On top of a six-lamp ultraviolet tower this piece locates the lamps' upper ends and houses the presence sensors. Let z = 0 be the shoulders of six lamp collars, on a 70 mm radius every 60°. Their 34.5 mm spigots reach up 6 mm, each with an O-ring 35.7 mm across before it is squeezed. The lamps go in from above, through this piece and the collars, before their upper sockets; a tube may be 28 mm across with its bow. Sockets 28 mm in diameter and 14 mm high ride on the lamps from z = 1.8 and must slide upwards; above them springs press on a lid with 5.3 N each. The column's end plate is at z = −7, with holes for six M4 screws on a 44 mm radius, midway between lamps. A 10 mm conduit comes up the axis to z = 3.5 and may arrive 4 mm off. Six sensors, 28 x 20 x 10 mm with 16 x 9 mm lenses that stand up to 4.9 mm proud of their faces, must look out all round. Lamp leads come up inside the column's 46 mm bore. It stands in UV-C light, and 20 are made a year.

So many seats, guides and windows in one body would need a costly mould, and 20 a year can't pay for it. I have it sintered in PA12 and painted, since UV-C attacks bare nylon.

A hexagon suits both rings: the lamps stand towards its corners, and each flat takes a sensor. It is 34 mm high, for socket, spring and lid. The walls are 5 mm thick, with a 2.5 mm recess in each side so that the lens stays within the outline.

Each collar seat is 34.8 mm wide with a tapered mouth, which squeezes the O-ring without cutting it. Above it a 29 mm sleeve guides the socket, slotted for its leads.

Bosses reach down 7 mm to the end plate and hold brass M4 inserts, because threads in nylon wear. On the axis an 18 mm funnel catches the conduit 4 mm off centre and leads it into a 10.4 mm seat. A ledge at the top takes the lid, with M3 inserts in the corners.

The part in build123d (millimetres):

```python
"""Cap. A hexagonal tray with a recess in each side, where a presence sensor looks out; its sleeves guide the sprung upper sockets."""

import math
from build123d import *

DRILL_POINT = 140
UP = (0, 0, 1)
DOWN = (0, 0, -1)
HEX_CORNER = 6
LAMPS = 6
LAMP_R = 70
SLEEVE_BORE = 29
SLEEVE_D = 40
RING_H = 7
SPIGOT_D = 34.5
SPIGOT_H = 6
SPIGOT_SEAT, SEAT_LEAD = SPIGOT_D + 0.3, 0.6
INSERT_HOLE = {3: 4, 4: 5.6}
END_SCREW_R = 44
LEAD_R = 15
LEAD_HOLE = 3.6
CONDUIT_D = 10
CONDUIT_SEAT = 6
DUCT_D = 15
DUCT_BORE = 6
CONDUIT_HOLE = CONDUIT_D + 0.4
FUNNEL_D = 18
CAP_R, CAP_H, CAP_WALL, CAP_FLOOR, CAP_LID = 111, 34, 5, 4, 3
CAP_RECESS, CAP_SCREW_R, CAP_LEDGE = (72, 11, 2.5), 96, 2.5
LENS = (16, 9)
BASE = (Align.CENTER, Align.CENTER, Align.MIN)
HANG = (Align.CENTER, Align.CENTER, Align.MAX)


def polar(r, degrees):
    return r * math.cos(math.radians(degrees)), r * math.sin(math.radians(degrees))


def ring_of(r, count, start=0):
    return [polar(r, start + 360 * k / count) for k in range(count)]


def on_z(z, points):
    return [(x, y, z) for x, y in points]


def drilled(d, depth, along, points, **more):
    """Holes that start at the points and run along a direction."""
    return dict(d=d, depth=depth, along=along, points=list(points), **more)


def cut_holes(*patterns):
    for holes in patterns:
        mouths = [Plane(origin=p, z_dir=holes["along"]) for p in holes["points"]]
        with Locations(*mouths):
            Cylinder(holes["d"] / 2, holes["depth"], align=BASE, mode=Mode.SUBTRACT)
            if "tap" in holes:
                Cylinder(holes["tap"] / 2, holes["length"], align=BASE, mode=Mode.SUBTRACT)
        if holes.get("blind"):
            with Locations(*[mouth.offset(holes["depth"]) for mouth in mouths]):
                Cone(holes["d"] / 2, 0, holes["d"] / 2 / math.tan(math.radians(DRILL_POINT / 2)), align=BASE, mode=Mode.SUBTRACT)


def hexagon(z, r, corner):
    with BuildSketch(Plane.XY.offset(z)) as shape:
        RegularPolygon(r, 6)
        fillet(shape.vertices(), corner)
    return shape.sketch


def flat_of(r):
    return r * math.cos(math.radians(30))


LAMP_PLACES = ring_of(LAMP_R, LAMPS)
END_SCREWS = ring_of(END_SCREW_R, 6, 30)
CAP_SCREWS = ring_of(CAP_SCREW_R, 6)
LEAD_HOLES = ring_of(LEAD_R, 12)


def cut_collar_seats(z, along):
    """Seats for the collars' spigots, each with a lead-in for the O-ring."""
    cut_holes(drilled(SPIGOT_SEAT, SPIGOT_H + 0.5, along, on_z(z, LAMP_PLACES)))
    with Locations(*[Plane(origin=p, z_dir=along) for p in on_z(z, LAMP_PLACES)]):
        Cone(SPIGOT_SEAT / 2 + SEAT_LEAD, SPIGOT_SEAT / 2 - SEAT_LEAD, 4 * SEAT_LEAD, align=BASE, mode=Mode.SUBTRACT)


ledge = CAP_H - CAP_LID
mouth = ledge - 8
with BuildPart() as cap:
    extrude(hexagon(0, CAP_R, HEX_CORNER), CAP_H)
    chamfer(cap.edges().group_by(Axis.Z)[0] + cap.edges().group_by(Axis.Z)[-1], 1)
    extrude(hexagon(CAP_FLOOR, CAP_R - CAP_WALL / flat_of(1), 2), CAP_H, mode=Mode.SUBTRACT)
    extrude(hexagon(ledge, CAP_R - CAP_LEDGE / flat_of(1), 4), CAP_LID, mode=Mode.SUBTRACT)
    with Locations((0, 0, CAP_H / 2)):
        with PolarLocations(flat_of(CAP_R), 6, 30):
            Box(2 * CAP_RECESS[2], CAP_RECESS[0], CAP_RECESS[1], mode=Mode.SUBTRACT)
            Box(3 * CAP_WALL, LENS[0] + 0.6, LENS[1] + 0.6, mode=Mode.SUBTRACT)  # window for the lens
    with Locations(*on_z(0, LAMP_PLACES)):
        Cylinder(SLEEVE_D / 2, mouth, align=BASE)
    Cylinder(DUCT_D / 2, CONDUIT_SEAT + 2, align=BASE)
    Cylinder(FUNNEL_D / 2 + 1.5, RING_H, align=HANG)
    Cone(FUNNEL_D / 2, CONDUIT_HOLE / 2, RING_H, align=HANG, mode=Mode.SUBTRACT)  # the funnel catches the conduit 4 off the axis
    with Locations(*on_z(-RING_H, END_SCREWS)):
        Cylinder(6, RING_H + CAP_FLOOR + 2, align=BASE)
    with Locations(*on_z(0, CAP_SCREWS)):
        Cylinder(9.5, ledge, align=BASE)
    with Locations((0, 0, SPIGOT_H + 2)):
        with PolarLocations(LAMP_R - SLEEVE_BORE / 2, LAMPS):
            Box(12, 8, ledge, align=BASE, mode=Mode.SUBTRACT)  # slots for the leads
    with Locations(*on_z(mouth, LAMP_PLACES)):
        Cone(SLEEVE_BORE / 2, SLEEVE_BORE / 2 + 1.5, 3, align=HANG, mode=Mode.SUBTRACT)  # lead-in for tube and socket
    cut_holes(
        drilled(DUCT_BORE, mouth, UP, [(0, 0, 0)]), drilled(CONDUIT_HOLE, CONDUIT_SEAT, UP, [(0, 0, 0)]), drilled(LEAD_HOLE, CAP_FLOOR, UP, on_z(0, LEAD_HOLES)),
        drilled(SLEEVE_BORE, ledge, UP, on_z(0, LAMP_PLACES)),
        drilled(INSERT_HOLE[4], 10.5, UP, on_z(-RING_H, END_SCREWS)), drilled(INSERT_HOLE[3], 8, DOWN, on_z(ledge, CAP_SCREWS)))
    cut_collar_seats(0, UP)

result = cap.part
```
